A toy robot's leg motor is closed on its right side by this lid, which also steadies the free end of the encoder wheel's 2 mm steel shaft against about 6 N at stall. Measured from that shaft, with heights from the housing's rim: the shaft ends at +0.5 mm and the wheel's face lies at -2.5 mm; the housing offers two screw bosses for 1.8 mm screws, their tops at -1.1 mm, 8.7 mm forward and 22.8 mm up, and 8.5 mm back and 11.1 mm down; its front edge is 13.1 mm forward, its top 26.8 mm up and its lower edge 13.2 mm down. Behind and above, the lid meets a white cover 1.4 mm high, whose inner edges stand 16.6 mm back and 20.8 mm up and which it must keep from lifting. From 0.4 mm forward, its upper edge slants up to the housing's top at 4.1 mm forward. From 3.4 mm up, its rear edge slants in to 8.6 mm back and 7.2 mm down, then out to 12.4 mm back at the housing's lower edge, with a round notch 5.8 mm across about the rear boss. Yearly number: 200,000.

The lid closes the housing, holds a shaft and keeps a cover down, and one ABS moulding can do all three.

Its plate is 1.4 mm thick, level with the white cover. A raised panel stands 2.1 mm higher and laps over the cover's edge by up to 1.6 mm, so the lid's two screws hold the cover as well. The panel is hollow underneath, which leaves a 1.3 mm skin.

A 4.4 mm boss reaches down to 0.1 mm above the encoder wheel. Its blind 2.05 mm bore takes the shaft's end with little play, since this is the gear train's finest mesh.

Two 5.5 mm ears drop to the housing's bosses. The screw heads sink through the plate into them and sit 0.9 mm above the boss tops.

Five shallow grooves mark the panel. The mould parts at the plate's underside, and its core steps up under the panel's overhang. The gate is on the front edge.

The part in FreeCAD (millimetres):

```python
"""Motor lid right.

x is forward and y up from the hub's axis, z outward from the housing's seam.
The encoder wheel's shaft stands at x = -17.3, y = 57.2, and the housing's rim at z = 17.
"""

import math
import FreeCAD as App
import Part
from FreeCAD import Vector

DRAFT = 0.6
BODY = [(-28.5, 44), (-4.2, 44), (-4.2, 82.7), (-40.7, 82.7), (-40.7, 60.4)]
BODY_W, BODY_TOP, LID_W, LID_PANEL_W = 17, 84, 18.4, 20.5
LID_R = (2, 4)
LID_EDGE = 0.8
WHITE = [(-29.9, 43.7), (-26, 50), (-34, 60.5), (-34, 78), (-17, 78), (-13, 84), (-42, 84), (-42, 60)]
LID = [(-29.5, 44), (-4.2, 44), (-4.2, 84), (-12.8, 84), (-16.9, 77.9), (-33.9, 77.9), (-33.9, 60.5), (-25.8, 50)]
LID_PANEL = [(-24.5, 47), (-8.5, 47), (-8.5, 76), (-12, 79), (-35.5, 79), (-35.5, 60)]
LID_GROOVES, GROOVE_X, GROOVE_PITCH, GROOVE_Y = 5, -29.6, 2.6, (64, 80)
LID_SCREWS = [(-8.6, 80), (-25.8, 46.1)]
SCREW_D = 1.8
SCREW_HEAD = 3.4
BOSS_D = 4
LID_EAR_D, LID_EAR_Z, LID_SEAT_Z = 5.5, 15.9, 16.8  # the lid's screws are sunk in these ears
COARSE = 0.7
Z_HUB, Z_LOW_IDLER, Z_PINION, Z_WHEEL, Z_HIGH_IDLER, Z_ENCODER_PINION = 27, 20, 11, 22, 17, 9
TRAIN = [  # from the hub up: shaft, module, teeth that it meets, its own, direction from the shaft before
    ("low idler", COARSE, Z_HUB, Z_LOW_IDLER, 122), ("third wheel", COARSE, Z_LOW_IDLER, Z_PINION, 85),
    ("second wheel", COARSE, Z_WHEEL, Z_PINION, 100), ("high idler", COARSE, Z_WHEEL, Z_HIGH_IDLER, 101),
    ("encoder wheel", COARSE, Z_HIGH_IDLER, Z_ENCODER_PINION, 123)]
WHEEL_W = 2.2
ENCODER_Z = 12.3
ENCODER_SEAT = 2.05


def outline(points, radius, inset, z):
    """A convex polygon with round corners, moved in by inset, at the height z."""
    corners = [Vector(x, y, z) for x, y in points]
    normals = []
    for a, b in zip(corners, corners[1:] + corners[:1]):
        normals.append(Vector(b.y - a.y, a.x - b.x, 0).normalize())
    r = radius - inset
    arcs = []
    for i, corner in enumerate(corners):
        n1, n2 = normals[i - 1], normals[i]
        centre = corner - (n1 + n2) * (radius / (1 + n1.dot(n2)))
        middle = (n1 + n2).normalize()
        arcs.append((centre + n1 * r, centre + middle * r, centre + n2 * r))
    edges = []
    for arc, following in zip(arcs, arcs[1:] + arcs[:1]):
        edges.append(Part.Arc(*arc).toShape())
        edges.append(Part.LineSegment(arc[2], following[0]).toShape())
    return Part.Wire(edges)


def slab(points, start, end):
    corners = [Vector(x, y, start) for x, y in points]
    return Part.Face(Part.makePolygon(corners + corners[:1])).extrude(Vector(0, 0, end - start))


def disc(diameter, centre, start, end):
    return Part.makeCylinder(diameter / 2, end - start, Vector(centre[0], centre[1], start))


def drafted_disc(diameter, centre, start, end):
    """A disc from the height start, where it has its size, down to end, narrowing by the draft."""
    height = start - end
    return Part.makeCone(diameter / 2, diameter / 2 - height * math.tan(math.radians(DRAFT)), height,
                         Vector(centre[0], centre[1], start), Vector(0, 0, -1))


def bar(width, start, end, z, height):
    """An upright round-ended strip from one point to another."""
    r = width / 2
    x, y0, y1 = start[0], start[1], end[1]
    a, b = Vector(x - r, y0, z), Vector(x + r, y0, z)
    c, d = Vector(x + r, y1, z), Vector(x - r, y1, z)
    wire = Part.Wire([
        Part.Arc(a, Vector(x, y0 - r, z), b).toShape(),
        Part.LineSegment(b, c).toShape(),
        Part.Arc(c, Vector(x, y1 + r, z), d).toShape(),
        Part.LineSegment(d, a).toShape(),
    ])
    return Part.Face(wire).extrude(Vector(0, 0, height))


def polar(radius, angle):
    return Vector(radius * math.cos(math.radians(angle)), radius * math.sin(math.radians(angle)), 0)


def gear_train():
    """For each shaft: where it stands."""
    shafts, centre = {}, Vector(0, 0, 0)
    for name, module, met, own, way in TRAIN:
        centre = centre + polar(module * (met + own) / 2, way)
        shafts[name] = (centre.x, centre.y)
    return shafts


SHAFTS = gear_train()
ENCODER_AT = SHAFTS["encoder wheel"]
ARBOR_TOP = LID_W - 0.9


def lid_plate():
    """The housing's wide part with the round front corners of its lid."""
    x0, (x1, y0) = WHITE[6][0], BODY[1]
    plate = Part.makeBox(x1 - x0, BODY_TOP - y0, LID_W - BODY_W, Vector(x0, y0, BODY_W))
    for radius, y in zip(LID_R, (y0, BODY_TOP)):
        corner = [e for e in plate.Edges
                  if abs(e.CenterOfMass.x - x1) < 0.01 and abs(e.CenterOfMass.y - y) < 0.01]
        plate = plate.makeFillet(radius, corner)
    return plate


lid = lid_plate()
lid = lid.makeFillet(LID_EDGE, [e for e in lid.Edges if e.CenterOfMass.z > LID_W - 0.01])
lid = lid.common(slab(LID, BODY_W, LID_W))
ears = [disc(LID_EAR_D, at, LID_EAR_Z, LID_W) for at in LID_SCREWS]
lid = lid.multiFuse(ears).removeSplitter()

panel_inset = (LID_PANEL_W - LID_W) * math.tan(math.radians(10))
panel = Part.makeLoft([outline(LID_PANEL, 2, 0, LID_W),
                       outline(LID_PANEL, 2, panel_inset, LID_PANEL_W)], True, True)
lid = lid.fuse(panel).removeSplitter()
lid = lid.cut(slab([(-23.5, 49), (-10.3, 49), (-10.3, 76.5), (-32.6, 76.5), (-32.6, 61)],
                   BODY_W, LID_PANEL_W - 1.3))
for k in range(LID_GROOVES):
    start, end = [(GROOVE_X + k * GROOVE_PITCH, y) for y in GROOVE_Y]
    lid = lid.cut(bar(1, start, end, LID_PANEL_W - 0.35, 0.35))
for at in LID_SCREWS:
    lid = lid.cut(drafted_disc(SCREW_HEAD + 0.25, at, LID_PANEL_W, LID_SEAT_Z))
    lid = lid.cut(disc(SCREW_D + 0.3, at, LID_EAR_Z, LID_W))

# seat for the encoder wheel's arbor
lid = lid.fuse(drafted_disc(BOSS_D + 0.4, ENCODER_AT, LID_PANEL_W - 1, ENCODER_Z + WHEEL_W + 0.1))
lid = lid.removeSplitter()
lid = lid.cut(disc(ENCODER_SEAT, ENCODER_AT, 0, ARBOR_TOP + 0.1))

result = lid.removeSplitter()
Part.show(result)
```
